Cover for a servo drive's circuit board, IP20, 1,500 a year. Origin: the base's rear lower-left corner; x across, y along, z outward.

**Base:** 70 x 118, 4 thick (3 beyond x = 62.3). Countersunk M3 holes from behind at x = 8 and 57, y = 13.5 and 104.5. A 2 mm wall at x = 0 rises to z = 32, with notches 2.2 wide and 1.1 deep in its top at y = 42 and 76. Cabinet screw heads need the last 6 mm at each end.

**Board:** top at z = 11.6, underside at 10, edge at x = 67.5, ends at y = 8 and 110. It stands on standoffs 4.2 across, the nearest to its ends at y = 22 and 95.5. Solder legs reach down to z = 8.4. Heights above the board's top:
- Right side, y: 17.2-59 (7.3 high), 62-75 (10.5), 75.5-95.3 (11). The first reach x = 69, where their plugs' flanges seat. The last two stand out to x = 71 and 71.3. Lamps of 3 mm at y = 99, 3.4 and 8.4 up.
- Upper end, to y = 110.2, x: 11.3-20.5 (9), 21.7-29.5 (4.8), 30.5-55.8 (6.1).

Overall limit: x = 75, z = 35. It must come off without unsoldering anything.

Because connectors stand out to the right, the cover has to slide on from that side. That sets its form: a face, two ends and a right side, open towards the base's wall.

It is one piece of 1 mm 5052, laser-cut, folded five times and anodised. The alloy takes the 1 mm inside radius. Three bends form the box. Two more turn 12 mm feet inward, which slide between base and board. Clinch nuts in the feet take the M3 screws from behind.

At the wall, two tabs 1.6 mm wide slip into the notches, so that edge needs no screws. The face lies flush with the wall's top at z = 32. The ends stand at y = 6.5 and 111.5, clear of the cabinet's screw heads.

Each row of connectors gets one stepped window with 0.4 mm of play, which avoids thin bars between them. The lamps have 3.8 mm holes. Small ears on the right edges of the ends close the corners beside the bend.

The model, in CadQuery:

```python
"""Drive cover."""

import cadquery as cq

BOARD_T = 1.6
DRIVE_L = 118
DRIVE_H = 32
BASE_T = 4
WALL_T = 2
STEP_T = 3
NOTCH_Y = (DRIVE_L / 2 - 17, DRIVE_L / 2 + 17)
COVER_END, COVER_X, COVER_T, COVER_GAP = 6.5, 69, 1, 0.3
COVER_R = 1  # the edges are bends
TAB_W, TAB_L = 1.6, 1.4
FOOT_W = 12
FOOT_NUTS = [(x, y) for x in (8, 57) for y in (COVER_END + 7, DRIVE_L - COVER_END - 7)]
CLINCH_HOLE = 4.2
STANDOFF_L = 10
BOARD_TOP = STANDOFF_L + BOARD_T
TERMINAL_PITCH = 3.5
TERMINAL_EAR = 6.9
TERMINAL_H = 7.3
POWER_Y, MOTOR_Y, FEEDBACK_Y, CONTROL_Y, LAMP_Y = 25.8, 46.8, 68.5, 85.4, 99
LAMP_D = 3
LAMP_Z = (3.4, 8.4)
SWITCH_X, RS232_X, RS485_X = 15.9, 25.6, (36.7, 49.6)
SWITCH_SIZE = (10.8, 9.2, 9)
WAFERS = {  # poles, pitch, wide, deep, high, how far it stands out of the cover
    "control": (11, 1.5, 19.8, 10, 11, 2.3),
    "feedback": (11, 1, 13, 9.5, 10.5, 2),
    "rs485": (4, 2.5, 12.4, 11.5, 6.1, 0),  # JST XH
    "rs232": (3, 2, 7.9, 7.6, 4.8, 0),  # JST PH
}
WINDOW_PLAY = 0.4


def terminal_width(poles):
    return (poles - 1) * TERMINAL_PITCH + 2 * TERMINAL_EAR


def stepped_window(parts):
    """One opening for parts side by side, each given as (middle, width, height above the board); it steps just beside the taller one."""
    low, p = BOARD_TOP - WINDOW_PLAY, WINDOW_PLAY
    corners = [(parts[0][0] - parts[0][1] / 2 - p, low), (parts[0][0] - parts[0][1] / 2 - p, BOARD_TOP + parts[0][2] + p)]
    for (a, a_wide, a_high), (b, b_wide, b_high) in zip(parts, parts[1:]):
        if a_high != b_high:
            step = b - b_wide / 2 - p if b_high > a_high else a + a_wide / 2 + p
            corners += [(step, BOARD_TOP + a_high + p), (step, BOARD_TOP + b_high + p)]
    last = parts[-1][0] + parts[-1][1] / 2 + p
    return corners + [(last, BOARD_TOP + parts[-1][2] + p), (last, low)]


SIDE_WINDOW = stepped_window([(POWER_Y, terminal_width(2), TERMINAL_H), (MOTOR_Y, terminal_width(4), TERMINAL_H),
                              (FEEDBACK_Y, WAFERS["feedback"][2], WAFERS["feedback"][4]), (CONTROL_Y, WAFERS["control"][2], WAFERS["control"][4])])
TOP_WINDOW = stepped_window([(SWITCH_X, SWITCH_SIZE[1], SWITCH_SIZE[2]), (RS232_X, WAFERS["rs232"][2], WAFERS["rs232"][4]), *[(x, WAFERS["rs485"][2], WAFERS["rs485"][4]) for x in RS485_X]])
LAMP_HOLES = [(LAMP_Y, BOARD_TOP + z) for z in LAMP_Z]
LAMP_HOLE_D = LAMP_D + 2 * WINDOW_PLAY
COVER_LEFT = WALL_T + COVER_GAP
BEND = COVER_R + COVER_T

near, far, t, inner = COVER_END, DRIVE_L - COVER_END, COVER_T, COVER_X - BEND

# face, both ends and their feet
length = inner - COVER_LEFT
middle = cq.Workplane("YZ", origin=(COVER_LEFT, DRIVE_L / 2, (BASE_T + DRIVE_H) / 2))
cavity = middle.rect(far - near - 2 * t, DRIVE_H - BASE_T - 2 * t).extrude(length).edges("|X").fillet(COVER_R)
between_feet = (
    cq.Workplane("YZ", origin=(COVER_LEFT, DRIVE_L / 2, BASE_T))
    .rect(far - near - 2 * FOOT_W, 4 * t)
    .extrude(length)
)
cover = (
    middle.rect(far - near, DRIVE_H - BASE_T)
    .extrude(length)
    .edges("|X")
    .fillet(BEND)
    .cut(cavity)
    .cut(between_feet)
)

# bend to the connector side
bend_axis = cq.Workplane("XZ", origin=(inner, near + BEND, DRIVE_H - BEND))
bend_l = far - near - 2 * BEND
bend = (
    bend_axis.circle(BEND)
    .circle(COVER_R)
    .extrude(-bend_l)
    .intersect(bend_axis.rect(BEND, BEND, centered=False).extrude(-bend_l))
)

# connector side
side_plane = cq.Workplane("YZ", origin=(COVER_X - t, 0, 0))
side = (
    side_plane.polyline([
        (near, STEP_T), (far, STEP_T), (far, DRIVE_H - BEND - COVER_GAP), (far - BEND, DRIVE_H - BEND - COVER_GAP), (far - BEND, DRIVE_H - BEND),
        (near + BEND, DRIVE_H - BEND), (near + BEND, DRIVE_H - BEND - COVER_GAP), (near, DRIVE_H - BEND - COVER_GAP),
    ])
    .close()
    .extrude(t)
    .cut(side_plane.polyline(SIDE_WINDOW).close().extrude(t))
    .cut(side_plane.pushPoints(LAMP_HOLES).circle(LAMP_HOLE_D / 2).extrude(t))
)

# ears that close the corners
ears = (
    cq.Workplane("XY", origin=(0, 0, BASE_T + BEND + COVER_GAP))
    .pushPoints([(inner, y) for y in (near + t / 2, far - t / 2)])
    .box(COVER_R - COVER_GAP, t, DRIVE_H - BASE_T - 2 * BEND - 2 * COVER_GAP, centered=(False, True, False))
)

# tabs in the side wall's notches
tabs = (
    cq.Workplane("XY", origin=(0, 0, DRIVE_H - t))
    .pushPoints([(COVER_LEFT - TAB_L, y) for y in NOTCH_Y])
    .box(TAB_L, TAB_W, t, centered=(False, True, False))
)

top_window = cq.Workplane("XZ", origin=(0, far, 0)).polyline(TOP_WINDOW).close().extrude(t)
foot_holes = (
    cq.Workplane("XY", origin=(0, 0, BASE_T))
    .pushPoints(FOOT_NUTS)
    .circle(CLINCH_HOLE / 2)
    .extrude(t)
)

result = cover.union(bend).union(side).union(ears).union(tabs).cut(top_window).cut(foot_holes)
```
